Please design the body of a sealed air gripper; we build 800 a year. Datum is the middle of the mounting face, X along jaw travel, front at -Y.

- Two steel jaws, 33 square with R11 corners, slide on X at Z 54. Closed faces are at X ±63; travel is 12 outward. Roll play: 0.2° at most. Ring seals around them are 39 square and 3.8 long, plus a thin wiper 1.4 further out.
- An oval piston, 56 x 42.5 and 7.5 high, with a dish 20 across and 6.6 deep in the middle of its top, rises 17.8 from Z 8. Its 12 rod runs in a 14 x 6 bush.
- The rod's wedge, 50 x 18 with wings 10 thick and 38.4 across, enters from above.
- Wrist screws: 82 x 45, M6 from above or M8 from below. Side screws: two M8 from the front, 82 apart at Z 30.
- Type 8 switches at X ±5, in front.

Air is 8 bar at most, by G1/8. Each jaw bears 2,000 N up or down. Expect coolant and grit.

Guide, cylinder and mount have to stay true to each other, so they share one block of 6061-T6, milled from bar. Hard anodising gives the sliding faces their wear surface. A casting would still need its guide, cylinder, ports and mounting faces cut.

The jaw tunnel runs straight through and is milled 33.04 wide, then coated and lapped to fit graded jaws. Seal grooves 4 wide and 3 deep lie just inside each end.

The switch slots are 6.3 deep, which leaves 2.45 to the oval bore, 1.95 to its wider mouth (1.45 at the lead-in) and only 1.0 to the front wing slot. The bore's mouth is 0.5 wider a side, so the piston seal clears the lower air inlet.

The M6 heads seat at Z 42, below the jaws' side flats, and the side screws' heads seat behind the flat of the guide's floor. Neither set then clamps the guide directly. The price is 0.83 of wall beside each counterbore.

Over the guide the roof rises as a ridge, 3.5 thick. An upward load on an extended jaw tests it hardest.

The part in CadQuery (millimetres):

```python
"""Housing."""

from math import radians, sqrt, tan
import cadquery as cq

M3, M5, M6, M8 = (3, 0.5, 2.5), (5, 0.8, 4.2), (6, 1, 5), (8, 1.25, 6.8)
G1_8 = (9.728, 0.907, 8.8)  # ISO 228 G1/8
DRILL_POINT = 140
RUN_OUT = 3  # pitches of drilled hole past a blind thread
LEAD_IN = 0.5
EDGE_BREAK = 0.3
SEAL_RAMP = 30  # angle of a lead-in that a seal passes
JAW_STROKE = 12
WEDGE_ANGLE = 34  # flanks to the piston's axis
WEDGE_RATIO = tan(radians(WEDGE_ANGLE))
PISTON_STROKE = round(JAW_STROKE / WEDGE_RATIO, 2)
BODY_L, BODY_W, BODY_H = 125, 60, 77
CROWN_R, CORNER_R, TOP_CHAMFER = 200, 1.5, 0.5
STEM_L, STEM_H = 100.5, 32
MOUNT_PITCH = (82, 45)
MOUNT_BORE_D, MOUNT_SEAT_Z = 10.3, 42  # ISO 4762 M6 heads seat below the jaws' side flats, so that they don't clamp the guide
MOUNT_THREAD = 13
CROSS_Z, CROSS_CBORE_D = 30, 13.5
CROSS_D, CROSS_CBORE = 8.5, 20
CROSS_BORE_D, CROSS_SEAT = 13.3, 42  # ISO 4762 M8 heads pass under the guide and seat behind the flat of its floor, so that they don't clamp it
SLEEVE_D, SLEEVE_SEAT = 12, 2.6
LUG_R, LUG_FILLET = 9, 3.2  # the mounting face runs on round each sleeve seat, into the base cover's recess
SLOT_PITCH, SLOT_W, SLOT_TOP, SLOT_LIP, SLOT_DEPTH = 10, 5.4, 42.5, 0.9, 5
SLOT_INNER_W, SLOT_RELIEF = 6.5, 1.3  # the undercut, and the narrow groove behind the switch
PORT_PITCH, PORT_Z = 63, 15
PORT_THREAD = 8
DRILLING_Y = 6
DRILLING_THREAD = 7
GALLERY_D, GALLERY_END_Y = 3.5, 8
BASE_PORT_PITCH, BASE_PORT_THREAD, BASE_PORT_DEPTH = 80, 6.4, 17
PORT_SEAT_D = 8.3
PORT_SEAT = 1.2
RISER_D = 2.5
BALL_SEAT_D = 2.95
BALL_SEAT = 2.6
INLET_D, INLET_H, INLET_X = 16, 1.5, 24.5  # windows from the risers into the cylinder, both beyond the seal's track
ROOF_POCKET_D, ROOF_POCKET_X = 16.6, 19.2  # the closing air comes in through the roof
VENT_X = 5.5  # breather to the right of the middle, sealing-air port to the left
VENT_THREAD, VENT_DEPTH, PURGE_THREAD, PURGE_DEPTH = 7.5, 9.2, 6.4, 10.2  # the threads are blind; the drills open into the front wing slot
JAW_Z = 54
JAW_W = 33
JAW_R = 11
GUIDE_PLAY = 0.02  # a side, as milled; anodised and lapped, the guide takes a jaw graded to 0.018 to 0.02 of play in all
MOUTH_GAP, MOUTH_CHAMFER = 0.8, 0.7
JAW_GROOVE_X, JAW_GROOVE_W, JAW_GROOVE_DEPTH = 56, 4, 3
COVER_L, COVER_T, COVER_GAP, SEAM_CHAMFER = 108, 5.5, 0.2, 0.2
COVER_Z = BODY_H - COVER_T
COVER_SCREW_PITCH = (45, 45)
COVER_THREAD = 13
DOWEL_D, DOWEL_L, DOWEL_PROUD = 3, 8, 3
DOWEL_ROOM = 0.8
DOWELS = [(32, -24), (-32, 24)]
WINDOW, WINDOW_R, WELL_Z = (57, 20), 5.5, 37.2  # the wedge's well
WING_SLOT_L, WING_SLOT_R = 45.8, 4.2  # across the well, for the wedge's wings
RIDGE_H = 2.5
RIDGE_RIM = 5.2
RIDGE_R = 5.5
RIDGE_Z = COVER_Z + RIDGE_H
BASE_L = 68
BASE_GAP = 0.2
BASE_Z = 4
BASE_SCREW_PITCH = (44, 45)
BASE_THREAD = 10
SPIGOT_H = 4
BORE_L, BORE_W = 56, 42.5  # an oval with about the area of a round bore of 50
BORE_STEP, BORE_STEP_Z = 0.5, 9.1  # wider mouth, so that the piston seal clears the lower inlet
PISTON_Z = BASE_Z + SPIGOT_H
PISTON_H = 7.5
ROOF_Z = PISTON_Z + PISTON_H + PISTON_STROKE
CHANNEL_DEPTH = 1
BOSS_D, BOSS_H = 19, 6.3  # holds the rod's bush and seal under the roof
BUSH_D = 14
BUSH_L = 6
ROD_HOLE_D = 12.2
ROD_GROOVE_D = 15
ROD_GROOVE_W = 2.3
ROD_GROOVE_Z = 29.1
WING_W = 10
WING_PLAY = 0.05  # a side, as milled; the slots are not lapped, and their hard coat takes 0.02 of it


def grid(pitch):
    """The four corners of a centred hole pattern."""
    return [(sx * pitch[0] / 2, sy * pitch[1] / 2) for sx, sy in ((-1, -1), (1, -1), (1, 1), (-1, 1))]


def ramp(radial):
    """Length of a seal's lead-in."""
    return radial / tan(radians(SEAL_RAMP))


SLEEVE_SEATS = grid(MOUNT_PITCH)[::2]
INLET_Z = {1: PISTON_Z + CHANNEL_DEPTH - INLET_H, -1: ROOF_Z}  # the right port opens, the left one closes
RISER_TOP = {1: PORT_Z, -1: ROOF_Z + INLET_H / 2}
UP = (0, 0, 1)
DOWN = (0, 0, -1)
FRONT = (0, -1, 0)
REAR = (0, 1, 0)


def facing(normal, points, tool):
    """Copies of a tool on a face whose outward normal is given."""
    return cq.Compound.makeCompound(
        [tool.val().moved(cq.Location(cq.Plane(point, normal=normal))) for point in points]
    )


def crown_drop(y):
    """How far an end face falls back at y."""
    return CROWN_R - sqrt(CROWN_R**2 - y**2)


def rounded(length, width, radius):
    return cq.Sketch().rect(length, width).vertices().fillet(radius)


def jaw_outline(grow=0):
    return rounded(JAW_W + 2 * grow, JAW_W + 2 * grow, JAW_R + grow)


def bore_outline(grow=0):
    return cq.Sketch().slot(BORE_L - BORE_W, BORE_W + 2 * grow)


def wing_slot_outline(grow=0):
    return rounded(WING_W + 2 * (WING_PLAY + grow), WING_SLOT_L + 2 * grow, WING_SLOT_R + grow)


def seat_outline(side):
    """Where the top cover bears, behind the ridge (1) or before it (-1)."""
    return (
        cq.Sketch()
        .push([(0, side * (WINDOW[1] / 2 + RIDGE_RIM + BODY_W / 4))])
        .rect(COVER_L + 2 * COVER_GAP, BODY_W / 2)
        .reset()
        .rect(WING_W + 2 * RIDGE_RIM, WING_SLOT_L + 2 * RIDGE_RIM, mode="s")
        .reset()
        .vertices()
        .fillet(RIDGE_R)
    )


def prism(z, outline, height, taper=0):
    """An outline extruded upwards from z."""
    return cq.Workplane("XY", origin=(0, 0, z)).placeSketch(outline).extrude(height, taper=taper)


def turned(*profile):
    """A solid of revolution about Z from (r, z) corners."""
    return cq.Workplane("XZ").polyline(profile).close().revolve(360, (0, 0, 0), (0, 1, 0))


def point_length(d):
    return d / 2 / tan(radians(DRILL_POINT / 2))


def drilled(d, depth, mouth=0, flat=False):
    """The room of a hole that runs down from z = 0, with a chamfered mouth and the drill's point or a flat floor."""
    top = [(d / 2 + mouth, 0), (d / 2, -mouth)] if mouth else [(d / 2, 0)]
    return turned((0, 0), *top, (d / 2, -depth), (0, -depth - (0 if flat else point_length(d))))


def tap_drill_depth(thread, length):
    return length + RUN_OUT * thread[1]


def tapped(thread, length, depth=None, mouth=EDGE_BREAK):
    """The room of a tapped hole: the thread at its major diameter, then the tap drill's run-out."""
    d, _, core = thread
    depth = depth or tap_drill_depth(thread, length)
    top = [(d / 2 + mouth, 0), (d / 2, -mouth)] if mouth else [(d / 2, 0)]
    return turned((0, 0), *top, (d / 2, -length), (core / 2, -length), (core / 2, -depth), (0, -depth - point_length(core)))


front = -BODY_W / 2

# Arms with crowned ends, on the stem
corner_x, corner_y = BODY_L / 2 - crown_drop(BODY_W / 2), BODY_W / 2
housing = (
    cq.Workplane("XY", origin=(0, 0, STEM_H))
    .moveTo(corner_x, -corner_y)
    .threePointArc((BODY_L / 2, 0), (corner_x, corner_y))
    .lineTo(-corner_x, corner_y)
    .threePointArc((-BODY_L / 2, 0), (-corner_x, -corner_y))
    .close()
    .extrude(BODY_H - STEM_H)
    .edges("|Z")
    .fillet(CORNER_R)
    .faces(">Z")
    .edges()
    .chamfer(TOP_CHAMFER)
)
stem = cq.Workplane("XY").rect(STEM_L, BODY_W).extrude(STEM_H).edges("|Z").chamfer(EDGE_BREAK)
housing = housing.union(stem)

# Jaw guide, with a chamfered mouth and a seal groove at each end
for side in (1, -1):
    end = (side * JAW_GROOVE_X, 0, JAW_Z)
    outward = cq.Plane(end, (0, 1, 0), (side, 0, 0))
    inward = cq.Plane(end, (0, 1, 0), (-side, 0, 0))
    reach = 0.6 * JAW_W
    rim = cq.selectors.BoxSelector(
        (side * (JAW_GROOVE_X + JAW_GROOVE_W), -reach, JAW_Z - reach),
        (side * BODY_L, reach, JAW_Z + reach),
        boundingbox=True,
    )
    housing = (
        housing.cut(cq.Workplane(outward).placeSketch(jaw_outline(MOUTH_GAP)).extrude(BODY_L / 2))
        .edges(rim)
        .chamfer(MOUTH_CHAMFER)
        .cut(cq.Workplane(outward).placeSketch(jaw_outline(JAW_GROOVE_DEPTH)).extrude(JAW_GROOVE_W))
        .cut(cq.Workplane(inward).placeSketch(jaw_outline(GUIDE_PLAY + EDGE_BREAK)).extrude(LEAD_IN, taper=45))
    )
housing = housing.cut(
    cq.Workplane("YZ", origin=(-BODY_L / 2, 0, JAW_Z)).placeSketch(jaw_outline(GUIDE_PLAY)).extrude(BODY_L)
)

# Seats of the two covers; the top one lies on both sides of the ridge over the guide
housing = housing.cut(
    cq.Workplane("XY", origin=(0, 0, RIDGE_Z)).rect(COVER_L + 2 * COVER_GAP, 2 * BODY_W).extrude(COVER_T)
)
for side in (1, -1):
    housing = housing.cut(prism(COVER_Z, seat_outline(side), RIDGE_H))

# The base cover's recess, which runs out at the front and the rear
recess = (
    cq.Workplane("XY")
    .rect(BASE_L + 2 * BASE_GAP, 1.5 * BODY_W)
    .extrude(BASE_Z)
    .cut(cq.Workplane("XY").pushPoints(SLEEVE_SEATS).circle(LUG_R).extrude(BASE_Z))
    .edges("|Z")
    .filter(lambda e: abs(e.Center().y) < 0.7 * BODY_W and abs(e.Center().x) > BASE_L / 2)
    .fillet(LUG_FILLET)
)
housing = housing.cut(recess)

# The wedge's well, and the wing slots with their lead-in
housing = (
    housing.cut(prism(WELL_Z, rounded(*WINDOW, WINDOW_R), RIDGE_Z - WELL_Z))
    .cut(prism(WELL_Z, wing_slot_outline(), RIDGE_Z - WELL_Z))
    .cut(
        cq.Workplane(cq.Plane((0, 0, RIDGE_Z), (1, 0, 0), DOWN))
        .placeSketch(wing_slot_outline(LEAD_IN))
        .extrude(2 * LEAD_IN, taper=45)
    )
)

# Cylinder, with its wider mouth and two lead-ins
housing = (
    housing.cut(prism(BASE_Z, bore_outline(), ROOF_Z - BASE_Z))
    .cut(prism(BASE_Z, bore_outline(BORE_STEP), BORE_STEP_Z - BASE_Z))
    .cut(prism(BORE_STEP_Z, bore_outline(BORE_STEP), ramp(BORE_STEP), taper=SEAL_RAMP))
    .cut(prism(BASE_Z, bore_outline(BORE_STEP + LEAD_IN), ramp(LEAD_IN), taper=SEAL_RAMP))
    .cut(facing(DOWN, [(-ROOF_POCKET_X, 0, ROOF_Z)], drilled(ROOF_POCKET_D, INLET_H, flat=True)))
)

# Boss with the rod's hole, the bush's seat and the seal groove
guide_z = ROOF_Z - BOSS_H
housing = (
    housing.union(cq.Workplane("XY", origin=(0, 0, guide_z)).circle(BOSS_D / 2).extrude(BOSS_H))
    .cut(cq.Workplane("XY", origin=(0, 0, guide_z)).circle(ROD_HOLE_D / 2).extrude(WELL_Z - guide_z))
    .cut(facing(UP, [(0, 0, WELL_Z)], drilled(BUSH_D, BUSH_L, LEAD_IN, flat=True)))
    .cut(
        cq.Workplane("XY", origin=(0, 0, ROD_GROOVE_Z - ROD_GROOVE_W / 2))
        .circle(ROD_GROOVE_D / 2)
        .extrude(ROD_GROOVE_W)
    )
)

# Mounting holes, across and upright
cross = [(side * MOUNT_PITCH[0] / 2, CROSS_Z) for side in (1, -1)]
housing = (
    housing.copyWorkplane(cq.Workplane("XZ", origin=(0, front, 0)))
    .pushPoints(cross)
    .cboreHole(CROSS_D, CROSS_CBORE_D, CROSS_CBORE, BODY_W)
    .pushPoints(cross)
    .hole(CROSS_BORE_D, CROSS_SEAT)
    .copyWorkplane(cq.Workplane("XY", origin=(0, 0, COVER_Z)))
    .pushPoints(grid(MOUNT_PITCH))
    .hole(M8[2], COVER_Z)
)
mount_bore = drilled(MOUNT_BORE_D, COVER_Z - MOUNT_SEAT_Z, SEAM_CHAMFER, flat=True)
sleeve_seat = drilled(SLEEVE_D, SLEEVE_SEAT, EDGE_BREAK, flat=True)
housing = (
    housing.cut(facing(UP, [(x, y, COVER_Z) for x, y in grid(MOUNT_PITCH)], mount_bore))
    .cut(facing(DOWN, [(x, y, 0) for x, y in grid(MOUNT_PITCH)], drilled(M8[0], MOUNT_THREAD, EDGE_BREAK, flat=True)))
    .cut(facing(DOWN, [(x, y, 0) for x, y in SLEEVE_SEATS], sleeve_seat))
    .cut(facing(REAR, [(x, -front, z) for x, z in cross], sleeve_seat))
)

# Switch slots
for width, start, depth in ((SLOT_W, 0, SLOT_DEPTH + SLOT_RELIEF), (SLOT_INNER_W, SLOT_LIP, SLOT_DEPTH)):
    housing = housing.cut(
        cq.Workplane("XZ", origin=(0, front + start, 0))
        .rarray(SLOT_PITCH, 1, 2, 1)
        .slot2D(2 * SLOT_TOP - SLOT_W + width, width, 90)
        .extrude(start - depth)
    )

# Each side port feeds a gallery; a riser and an inlet lead on to the bore, a cross drilling to the base port
for side in (1, -1):
    x = side * PORT_PITCH / 2
    port = [(x, front, PORT_Z)]
    riser = [(x, 0, BASE_Z)]
    base_port = [(side * BASE_PORT_PITCH / 2, DRILLING_Y, 0)]
    drilling = [(side * STEM_L / 2, DRILLING_Y, PORT_Z)]
    inlet = (
        cq.Workplane("XY", origin=(side * (ROOF_POCKET_X + INLET_X) / 2, 0, INLET_Z[side]))
        .slot2D(INLET_X - ROOF_POCKET_X + INLET_D, INLET_D)
        .extrude(INLET_H)
    )
    housing = (
        housing.cut(facing(FRONT, port, tapped(G1_8, PORT_THREAD, mouth=0)))
        .cut(facing(FRONT, port, drilled(GALLERY_D, GALLERY_END_Y - front)))
        .cut(facing(DOWN, riser, drilled(RISER_D, RISER_TOP[side] - BASE_Z)))
        .cut(facing(DOWN, riser, drilled(BALL_SEAT_D, BALL_SEAT, SEAM_CHAMFER, flat=True)))
        .cut(inlet)
        .cut(facing(DOWN, base_port, tapped(M5, PORT_SEAT + BASE_PORT_THREAD, BASE_PORT_DEPTH, mouth=0)))
        .cut(facing(DOWN, base_port, drilled(PORT_SEAT_D, PORT_SEAT, flat=True)))
        .cut(facing((side, 0, 0), drilling, tapped(M3, DRILLING_THREAD, (STEM_L - PORT_PITCH) / 2)))
    )

# Breather and sealing-air port
for x, thread, length, depth in ((VENT_X, G1_8, VENT_THREAD, VENT_DEPTH), (-VENT_X, M5, PURGE_THREAD, PURGE_DEPTH)):
    housing = housing.cut(facing(FRONT, [(x, front, JAW_Z)], tapped(thread, length, depth, mouth=0)))

# Screws and dowels of the covers
dowel_hole = drilled(DOWEL_D, DOWEL_L - DOWEL_PROUD + DOWEL_ROOM, EDGE_BREAK)
housing = (
    housing.cut(facing(UP, [(x, y, COVER_Z) for x, y in grid(COVER_SCREW_PITCH)], tapped(M6, COVER_THREAD)))
    .cut(facing(UP, [(x, y, COVER_Z) for x, y in DOWELS], dowel_hole))
    .cut(facing(DOWN, [(x, y, BASE_Z) for x, y in grid(BASE_SCREW_PITCH)], tapped(M5, BASE_THREAD)))
)

result = housing
```
